Three ring nozzles in an oil diffusion pump are each formed by a hood that stands over the rim of an upright tube, and three of these spacers per nozzle hold the hood 10 mm above the rim and centred, with a 4 mm gap all round. The tubes are 500, 630 and 740 mm outside; from the tube's outer face the hood's flat shoulder runs 18 mm inward and 4 mm outward, where a bend of 4 mm inside radius leads into a collar that ends 8 mm below the rim. The lowest three carry 45 kg together in oil vapour at about 230 °C, hoods are lifted off and put back for washing, and 900 spacers are needed a year.

Each spacer has to set a height and a gap at once, so it is a hook that sits over the tube's edge. I laser cut it from 8 mm stainless 304 and weld it to the tube. The cut outline holds both sizes, with no bending.

The upper arm is 10 mm high and reaches 18 mm inward, as far as the hood's shoulder is flat. The leg is 3.6 mm wide in the 4 mm gap, so the hood drops on with 0.4 mm of play. It runs 40 mm down, and the 32 mm below the collar leaves room to weld clear of the throat. The outer top corner has a 5 mm radius, because a sharp one would foul the hood's bend.

Three spacers block 24 mm of a throat at least 1,580 mm round, or 1.5%. At the lowest nozzle each bears 45 × 9.81 / 3 = 147 N, about 1 MPa on its top. One part serves all three tubes: across 8 mm, even the smallest curves by only 0.03 mm.

The part in CadQuery (millimetres):

```python
"""Nozzle spacer."""

import cadquery as cq

PLAY = 0.2
SPIN_R = 4
THROAT = 4
HEADROOM = 10
TAB_T = 8
SPACER_IN = 18
SPACER_DOWN = 40
throat = THROAT

spacer = (
    cq.Workplane("XY")
    .polyline([(0, 0), (0, -SPACER_DOWN), (throat - 2 * PLAY, -SPACER_DOWN), (throat - 2 * PLAY, HEADROOM),
               (-SPACER_IN, HEADROOM), (-SPACER_IN, 0)])
    .close()
    .extrude(TAB_T)
    .edges("|Z and >X and >Y")
    .fillet(SPIN_R + 1)
)

result = spacer
```
